Inside a drone's boom, small frames hold the thin fairing in shape round a central tube. One stands at each end of every motor controller's bay, and each also takes one screw of the bay's lid. That makes 1,600 a year.

Heights are from the fairing's seam plane.
- The tube is 16 mm square with its top at +3.5. The frame is bonded on from above.
- The fairing's outside is a rounded section 54 mm wide, from +19 to −15, with a 0.8 mm wall. The frame is bonded to it. A 10 mm tape covers the seam inside at each side.
- Up to three leads of 3.2 mm, one above another between +6.1 and −6, pass 14.5 mm from the tube's centre. They may be on either side.
- The lid's 2.2 mm tapping screw stands 12.5 mm to one side of the centre and 7 mm into the bay. The lid's inner post ends at −11.5.

A flat frame could be cut from sheet, but the lid's screw stands 7 mm away from it and needs a boss. Sintered PA12 makes frame and boss together, and many of these small pieces fill gaps in one build.

The frame is 3 mm thick. A 16.3 mm slot, open at the bottom, drops over the tube and stops on its top. The rim follows the fairing's inside with 0.18 mm for glue. The sides are cut flat at 49 mm overall, which clears the seam tape.

Each side has a 7 × 14 mm hole for leads. Only one side is used in a given bay, but having both lets one shape serve every position.

The boss is 6.5 mm across and 5 mm high, with its face at −11.5 against the lid's post. Its 1.7 mm hole is a pilot for the tapping screw. Two frames, turned half round to each other, give the lid two screws on a diagonal.

The part in CadQuery (millimetres):

```python
"""Boom former. Stands on the tube at one end of a controller's bay, with a boss for the cover's screw; the bay lies toward +y."""

import math
import cadquery as cq

BOOM_WALL = 0.8
WIDE_BOND = 0.18
PLY = 3  # frames, ribs and spars
SEAT_GAP = 0.15  # epoxy each side of what is bonded into a cut or sintered seat
BOOM_W = 27
BOOM_H, BOOM_UNDER, BOOM_FULL = 19, 15, 2.6  # above and below the parting, fullness of the section
BOOM_TUBE = 16
BOOM_TUBE_TOP = 3.5
FORMERS_OUT = (156, 262)
ESC_SCREW = (12.5, 46)
ESC_BOSS_Z = -11.5
LEAD_WAY = 14.5  # beside the tube


def sin(angle):
    return math.sin(math.radians(angle))


def cos(angle):
    return math.cos(math.radians(angle))


def boom_section(wide, share, wall):
    """The fairing's outline across the boom; share is how much of its full height it has."""
    points = []
    for a in range(90, 450, 15):
        reach = (abs(cos(a)) ** BOOM_FULL + abs(sin(a)) ** BOOM_FULL) ** (-1 / BOOM_FULL)
        points.append((wide * reach * cos(a), share * ((BOOM_H if sin(a) > 0 else BOOM_UNDER) - wall) * reach * sin(a)))
    return cq.Workplane("XZ").spline(points, periodic=True, parameters=list(range(len(points) + 1)), makeWire=True)


def boom_inside(depth):
    """The straight part's section, depth under the outside."""
    return boom_section(BOOM_W - depth, 1, depth)


x, y = -ESC_SCREW[0], (FORMERS_OUT[1] - FORMERS_OUT[0]) / 2 - ESC_SCREW[1]

tube_seat = (
    cq.Workplane("XZ")
    .center(0, BOOM_TUBE_TOP - 40 / 2)
    .rect(BOOM_TUBE + 2 * SEAT_GAP, 40)
    .extrude(PLY, both=True)
)

# for the leads
lead_ways = (
    cq.Workplane("XZ")
    .pushPoints([(LEAD_WAY, 0.5), (-LEAD_WAY, 0.5)])
    .box(7, 14, 2 * PLY)
    .edges("|Y")
    .fillet(3)
)

boss = (
    cq.Workplane("XY", origin=(0, 0, ESC_BOSS_Z))
    .moveTo(x - 3.25, 0)
    .lineTo(x - 3.25, y)
    .threePointArc((x, y + 3.25), (x + 3.25, y))
    .lineTo(x + 3.25, 0)
    .close()
    .moveTo(x, y)
    .circle(0.85)
    .extrude(5)
)

former = (
    boom_inside(BOOM_WALL + WIDE_BOND)
    .extrude(PLY / 2, both=True)
    .intersect(cq.Workplane("XY").box(2 * BOOM_W - 5, 2 * PLY, 3 * BOOM_H))  # clears the seams' tape
    .cut(tube_seat)
    .cut(lead_ways)
    .union(boss)
)

result = former
```
